A service cover on the flank of an outdoor vehicle must keep rain and spray off fuses and a 360 V isolator. The opening in the flat panel is 1,200 x 340 mm with 30 mm corners, and the cover reaches 40 mm beyond its four sides, with 30 mm corners of its own. Both are 3 mm aluminium sheet. Sixteen M6 screws run along the middle of that border, at 207 mm pitch on the long sides and 190 mm on the short ones. A plain washer of 12 mm diameter and 1.6 mm thickness round each screw lies between panel and cover as a metal stop. What's needed is the seal for that gap, self-adhesive on the cover's side, from -20 to +40 °C, opened now and then; five a year.

The stops fix the closed gap at the screws at 1.6 mm. Sponge of 3 mm is squeezed there by 1.4 mm, or 47 %, however hard someone tightens them. Without stops, a thin cover would be pulled down further at the screws and bow up more between them.

Solid rubber of 2 mm, squeezed by 0.4 mm at the screws, wouldn't seal between them. Over 207 mm the cover bows up by the whole 0.4 mm under only 1.4 N per mm of border, or 0.035 MPa on 40 mm of rubber, while solid EPDM needs some 0.8 MPa to give 20 %. So the sheet is 3 mm soft closed-cell EPDM sponge that gives 25 % at no more than 0.035 MPa. That is squeezed by 1.4 mm at the screws, and still by about 0.7 mm midway when cover and panel both bow.

EPDM suits rain, sunlight and frost. The seal is one frame, 1,280 x 420 mm outside and 1,200 x 340 inside, so it has no joints at the corners that could leak. For five a year it is cut by laser from sheet, as a cutting die wouldn't pay.

The sixteen holes are 11.6 mm, slightly smaller than the washers. The rubber grips them, so they stay in place while the cover is off and can't fall into the fuse bay. Sponge grips less than solid rubber, so each washer is also glued to the cover. Each hole leaves 14 mm of rubber on both sides, and 10 mm outside at the rounded corners, so water has no short way past a screw.

CAD program (CadQuery, mm):

```python
"""Bay gasket."""

import cadquery as cq

GASKET_T = 3  # soft closed-cell sponge, before the washers' 1.6 mm limit its squeeze
LIMITER_D = 12
BAY_OPENING = (1200, 340)
COVER_LAND = 40


def slab(w, h, r, t):
    return cq.Workplane("XY").rect(w, h).extrude(t).edges("|Z").fillet(r)


BAY_COVER = (*(size + 2 * COVER_LAND for size in BAY_OPENING), 30)
BAY_COVER_SCREWS = [(i * (BAY_OPENING[0] + COVER_LAND) / 6, j * (BAY_OPENING[1] + COVER_LAND) / 2) for i in range(-3, 4) for j in (-1, 0, 1) if j or abs(i) == 3]
outside = BAY_COVER
inside = (*BAY_OPENING, 30)
screws = BAY_COVER_SCREWS

gasket = slab(*outside, GASKET_T).cut(slab(*inside, GASKET_T))
holes = cq.Workplane("XY").pushPoints(screws).circle((LIMITER_D - 0.4) / 2).extrude(GASKET_T)

result = gasket.cut(holes)
```
